- Stiffens the side rail of a generator set's skid, next to the post that lifts the set.
- The rail is a channel of 4.76 mm S235, open outward. From its underside and its outer long face: 208 mm high, 76 mm deep, web on the inner side. Clear space is 198.5 mm between flanges and 71.2 mm from web to flange edges. Inside bend radius is 4.8 mm.
- Two ribs stand in each rail, 146 mm to either side of the post's middle.
- Twice the dry weight (1,091 kg) on two rails pulls each up with 10.7 kN. The pull acts 50 mm in from the outer face; the web's middle is at 73.6 mm.
- Nothing may stand out past the flanges. Hands reach the outer edge.
- Outdoors, wet and muddy.
- 1,600 a year.

The lifting pull tries to twist the rail. An open channel twists about its shear centre, which lies behind the web. With flanges 73.6 mm long and 203.2 mm apart, middle to middle, it is 3 × 73.6² / (203.2 + 6 × 73.6) = 25.2 mm from the web's middle. The pull acts 23.6 mm to the other side of the web's middle, so the moment is 10,700 × (23.6 + 25.2) = 522 N m. The rib ties both flanges to the web and keeps the section square.

It is a flat plate, laser-cut from the same 4.76 mm S235 as the rail, and welded in. It fills the channel, 71.2 x 198.5 mm, so all three inner faces can be welded and the outer edge ends flush with the flanges.

The two inner corners are cut off by 8 mm. A square corner would foul the rail's 4.8 mm bend radius and hold the rib off the web. The cut also ends the welds on flat metal.

If two ribs took the whole moment, each would carry 261 N m. At the sniped ends, 63.2 mm wide, that gives 261,000 / (4.76 × 63.2² / 6) = 82 MPa, about a third of S235's yield. The plate is tumbled before welding to take the sharp edge off, then powder-coated with the skid.

The part in CadQuery (millimetres):

```python
"""Rail rib."""

import cadquery as cq

RAIL_T = 4.76
RAIL_H = 208
RAIL_W = 76

web, top, snipe = RAIL_W - RAIL_T, RAIL_H - RAIL_T, 8

result = (
    cq.Workplane("YZ")
    .polyline([
        (0, RAIL_T),
        (web - snipe, RAIL_T),
        (web, RAIL_T + snipe),
        (web, top - snipe),
        (web - snipe, top),
        (0, top),
    ])
    .close()
    .extrude(RAIL_T / 2, both=True)
)
```
